- Carries and turns one wheel of a sewer crawler, from a gear inside the hull.
- Positions along the axle, from the crawler's centre plane:
  - 39 to 44: ball bearing, 12 mm bore
  - 44 to 53: gear, 12 mm bore, 4 × 4 key
  - 54 to 61: ball bearing, 15 mm bore
  - 62 to 76: two lip seals for a 15 mm shaft
  - 78 to 91.7: wheel hub, 12 mm bore, 4 × 4 key, held by a washer and an M5 screw from outside
- Torque 11 N m at the peak, both ways, at up to 73 rpm. The wheel's load, 140 N at the most, acts at 83.
- Gritty water reaches the outer seal.
- 600 a year.

Grit under a seal lip wears a soft shaft, so the axle is turned from 420 stainless, which hardens. The 15 mm land under the seals is induction hardened and ground.

Diameters step down both ways from an 18 mm collar between 53 and 54. The gear stops against one side of it and the outer bearing against the other, so neither needs a circlip. At 78 the land ends in a shoulder for the hub, with a taper that leads the seals on.

Both keyways are closed and 2.5 mm deep. On the 9.5 mm left across the gear's keyway, 11 N m gives about 65 MPa in torsion. Under the hub's keyway runs the M5 thread, and only 1 mm of wall is left between them. Taken as a tube whose wall encloses 52 mm² at mid-thickness, the axle sees 11 000 / (2 × 52 × 1), about 106 MPa, in that wall. Even annealed, 420 yields in shear only at about 200 MPa, so both places hold. The outer end stops at 91.2, half a millimetre inside the hub's face, so the washer clamps the hub and not the axle.

CAD program (CadQuery, mm):

```python
"""Axle."""

import math
import cadquery as cq

WHEEL_OUT = 96
HUB_SEAT = 78
HUB_FACE = WHEEL_OUT - 4.3
BODY_X = 53
INNER_BEARING_X = 39
OUTER_BEARING_X = 54
SEAL_LAND = 14.99
GEAR_KEY_X = 48.5
HUB_KEY_X = 84.5
PITCH = {5: 0.8}  # ISO 261 threads


def turned(*corners):
    """Revolves a profile of (diameter, z) about z."""
    points = [(d / 2, z) for d, z in corners]
    return cq.Workplane("XZ").polyline(points).close().revolve(360, (0, 0, 0), (0, 1, 0))


def tapped(body, size, grip):
    """Blind threads for screws that enter by grip, with room for the tap's lead."""
    spare = math.ceil(15 * PITCH[size]) / 10
    return (
        body.faces(">Z").workplane(origin=(0, 0, 0)).hole(size, grip + spare)
        .faces(">Z").workplane(origin=(0, 0, 0)).hole(round(size - PITCH[size], 1), grip + 2 * spare + 0.1)
    )


def keyway(z, length, width, floor):
    """A closed DIN 6885 keyway on the +x side of a shaft."""
    return cq.Workplane("YZ", origin=(floor, 0, z)).slot2D(length, width, 90).extrude(width)


inner_end = INNER_BEARING_X

seat, end = 11.99, HUB_FACE - 0.5
shaft = turned(
    (0, inner_end), (seat - 1, inner_end), (seat, inner_end + 0.5), (seat, BODY_X),
    (18, BODY_X), (18, OUTER_BEARING_X), (SEAL_LAND, OUTER_BEARING_X),
    (SEAL_LAND, HUB_SEAT - 1), (14.2, HUB_SEAT), (11.97, HUB_SEAT),
    (11.97, end - 0.5), (11, end), (0, end),
)
shaft = tapped(shaft, 5, 10)
shaft = shaft.cut(keyway(GEAR_KEY_X - 1, 10, 4, 3.5))
shaft = shaft.cut(keyway(HUB_KEY_X, 12, 4, 3.5))

result = shaft
```
